- Five pins a year are needed, one for each knee exoskeleton.
- The pin carries a small rope idler on a ball bearing, 8 x 19 x 6. The inner ring is 11.5 mm across outside.
- Heights are from the joint's middle plane, outward positive. The bearing sits from 0 to 6.
- The pin stands on a 3 mm aluminium plate, from -12 to -9, with a reamed 8 mm hole. The plate's far side is free to a height of 5 mm.
- Between -9 and -1 there is a way 14.6 mm wide. Above -1 the idler turns, so only the inner ring may be touched.
- A cover steadies the free end in an 8.2 mm hole from 6.2 to 13.
- Load: 720 N sideways from the rope, at height 3. Dry, indoors.

A 720 N side load on a thin plate needs a wide foot. A 14 mm collar stands on the plate, and one M5 button-head screw from behind pulls it down. Its 10 x 1 mm washer spans the 8 mm hole, and with the 2.75 mm head it stands 3.75 mm high, within the free 5 mm. The tilting moment is 720 x 12 = 8.6 N m, which asks about 8,640 / 7 = 1,230 N of that screw.

The 7.97 mm spigot locates the pin in its hole. It is 2.7 mm long in a 3 mm plate, so the screw draws the collar tight before the spigot bottoms.

Above the collar, an 11 mm shoulder touches only the bearing's inner ring. The 7.99 mm journal then runs to 12.5, into the cover. The screw's core hole reaches just past the journal's root, leaving 46 mm3 of section modulus: 720 x 3 / 46 = 47 MPa, low for stainless 303.

All the steps are round and share an axis, so the pin is turned from bar, then held by its journal for spigot and thread.

The model, in FreeCAD:

```python
"""Idler pin."""

import FreeCAD as App
import Part
from FreeCAD import Vector

PITCH = {2: 0.4, 3: 0.5, 4: 0.7, 5: 0.8, 6: 1}
LEAD_IN, EDGE = 0.5, 0.3  # chamfer of both ends, and how far the spigot ends short of the plate's far side
GUARD_T = 18
BACK_T = 3
GROOVE_Z = 3  # height of the rope on the idler
SHAFT_COLLAR = 14
SHAFT_SPIGOT = 8
SHAFT_THREAD = 10
IDLER_BORE = 8
IDLER_W = 6
IDLER_SHOULDER = 11
IDLER_PIN_END = 12.5  # the pin ends in the cover
SLIP = 0.03
HALF_GUARD = GUARD_T / 2
BACK_FACE = HALF_GUARD + BACK_T
SPIGOT_D = SHAFT_SPIGOT - SLIP
SHAFT_ROOT = EDGE - BACK_FACE  # ends short, so that its screw draws the collar onto the plate
IDLER_Z = GROOVE_Z - IDLER_W / 2
IDLER_JOURNAL = IDLER_BORE - 0.01
IDLER_FLOOR = IDLER_Z - 1


def stub(*steps):
    """A shaft that one screw draws onto the back plate, with these corners above its collar. Its z is that of the knee."""
    end_r, end_z = steps[-1]
    corners = [
        (0, SHAFT_ROOT),
        (SPIGOT_D / 2 - LEAD_IN, SHAFT_ROOT),
        (SPIGOT_D / 2, SHAFT_ROOT + LEAD_IN),
        (SPIGOT_D / 2, -HALF_GUARD),
        (SHAFT_COLLAR / 2, -HALF_GUARD),
        *steps[:-1],
        (end_r, end_z - LEAD_IN),
        (end_r - LEAD_IN, end_z),
        (0, end_z),
        (0, SHAFT_ROOT),
    ]
    profile = Part.Face(Part.makePolygon([Vector(r, 0, z) for r, z in corners]))
    shaft = profile.revolve(Vector(0, 0, 0), Vector(0, 0, 1), 360)
    root = Vector(0, 0, SHAFT_ROOT)
    shaft = shaft.cut(Part.makeCylinder(5 / 2, SHAFT_THREAD, root))
    return shaft.cut(Part.makeCylinder((5 - PITCH[5]) / 2, SHAFT_THREAD + 3, root))


result = stub((SHAFT_COLLAR / 2, IDLER_FLOOR), (IDLER_SHOULDER / 2, IDLER_FLOOR), (IDLER_SHOULDER / 2, IDLER_Z), (IDLER_JOURNAL / 2, IDLER_Z), (IDLER_JOURNAL / 2, IDLER_PIN_END))
Part.show(result)
```
